- For pulling a 1.2 kg power module out of a server with one hand; it folds away in front of the module's fan.
- Datum: middle of the pivot axis, which is 7.2 mm in front of the panel and crosses the fan's axis.
- Two steel ears, inner faces 16.8 mm either side of the datum, 10 wide, their rounded ends within 5.1 mm of the axis. Rivets 2.5 mm across.
- A spring washer, 0.25 mm thick when fitted, sits inside each ear and holds the part where it is put.
- Fan screw heads at ±16 mm both ways stand 3.6 mm off the panel and may stop the fold. A wire guard stands 5 mm off it up to 13 mm above, below and to either side of the datum, and 3.6 mm off it from there to 15.
- Swing: from folded to at least 90 degrees.
- Room when folded: 20 mm above and below, 21 to each side.
- Pull: 100 N. Yearly need: 100,000.

A flat U clears the guard when folded and takes one finger, or two slim ones, when swung out. It is die-cast in zinc and plated satin chrome, since this is the piece that people handle.

The U is 36.4 wide and 17.7 mm deep from the axis, with a bar of 3 x 5.8 mm. At 100 N the bar sees 100 x 33.4 / 4 = 835 N·mm, about 108 MPa after draft and rounding; zinc bears that.

Near the pivots the legs are cut back to 33.1 mm over their outsides, which leaves the washers their 0.25 mm at each ear. These flats reach 5.6 mm from the axis, so the full legs swing past the ears' rounded ends. The top of each leg is round about the pivot. The mould parts at mid-depth, with 1.5° of draft both ways. The flats and the steps where they end have 0.5° both ways: with none they would scrape along the mould as the casting leaves it, and 0.5° takes only 0.03 mm off them at their edges, so the washers still sit well. The 2.6 mm pivot holes are drilled afterwards.

CAD program (CadQuery, mm):

```python
"""Handle."""

import cadquery as cq

EAR_IN = 16.8
EAR_W = 10
PIVOT_HOLE = 2.6
WASHER_GAP = 0.25  # for a wave washer
HANDLE_HALF, HANDLE_DROP, HANDLE_BAR, HANDLE_DEPTH = 18.2, 17.7, 3, 5.8
FLAT_DRAFT, FLAT_LEAN = 0.5, 0.025  # degrees, and what they take off the flats at their edges


def make_handle_casting():
    """Its origin is the middle of the pivot axis."""
    r, inner = HANDLE_DEPTH / 2, HANDLE_HALF - HANDLE_BAR
    r_in, r_out = 2.5, 2.5 + HANDLE_BAR
    floor = HANDLE_BAR - HANDLE_DROP
    bow = (
        cq.Workplane("XZ")
        .moveTo(-HANDLE_HALF, 2 * r)
        .lineTo(-HANDLE_HALF, r_out - HANDLE_DROP)
        .tangentArcPoint((r_out - HANDLE_HALF, -HANDLE_DROP), relative=False)
        .lineTo(HANDLE_HALF - r_out, -HANDLE_DROP)
        .tangentArcPoint((HANDLE_HALF, r_out - HANDLE_DROP), relative=False)
        .lineTo(HANDLE_HALF, 2 * r)
        .lineTo(inner, 2 * r)
        .lineTo(inner, floor + r_in)
        .tangentArcPoint((inner - r_in, floor), relative=False)
        .lineTo(r_in - inner, floor)
        .tangentArcPoint((-inner, floor + r_in), relative=False)
        .lineTo(-inner, 2 * r)
        .close()
        .extrude(r, both=True, taper=1.5)
        .faces("<Y or >Y")
        .edges()
        .fillet(0.6)
    )
    side = (
        cq.Workplane("YZ")
        .moveTo(-r, 0)
        .lineTo(-r, -HANDLE_DROP - 1)
        .lineTo(r, -HANDLE_DROP - 1)
        .lineTo(r, 0)
        .lineTo(r - 0.01, 0)
        .threePointArc((0, r - 0.01), (0.01 - r, 0))
        .close()
        .extrude(HANDLE_HALF + 1, both=True)
    )
    handle = bow.intersect(side)
    # flats for the ears, cut from each face to mid-depth, where the mould parts
    flat_bottom = -EAR_W / 2 - 0.6
    flat_x = EAR_IN - WASHER_GAP + 1
    for y in (-r, r):
        flats = (
            cq.Workplane("XZ", origin=(0, y, 0))
            .pushPoints([(s * flat_x, (flat_bottom + 2 * r) / 2) for s in (-1, 1)])
            .rect(2 + 2 * FLAT_LEAN, 2 * r - flat_bottom + 2 * FLAT_LEAN)
            .extrude(y, taper=FLAT_DRAFT)
        )
        handle = handle.cut(flats)
    return handle


pivot = cq.Workplane("YZ").circle(PIVOT_HOLE / 2).extrude(HANDLE_HALF, both=True)

result = make_handle_casting().cut(pivot)
```
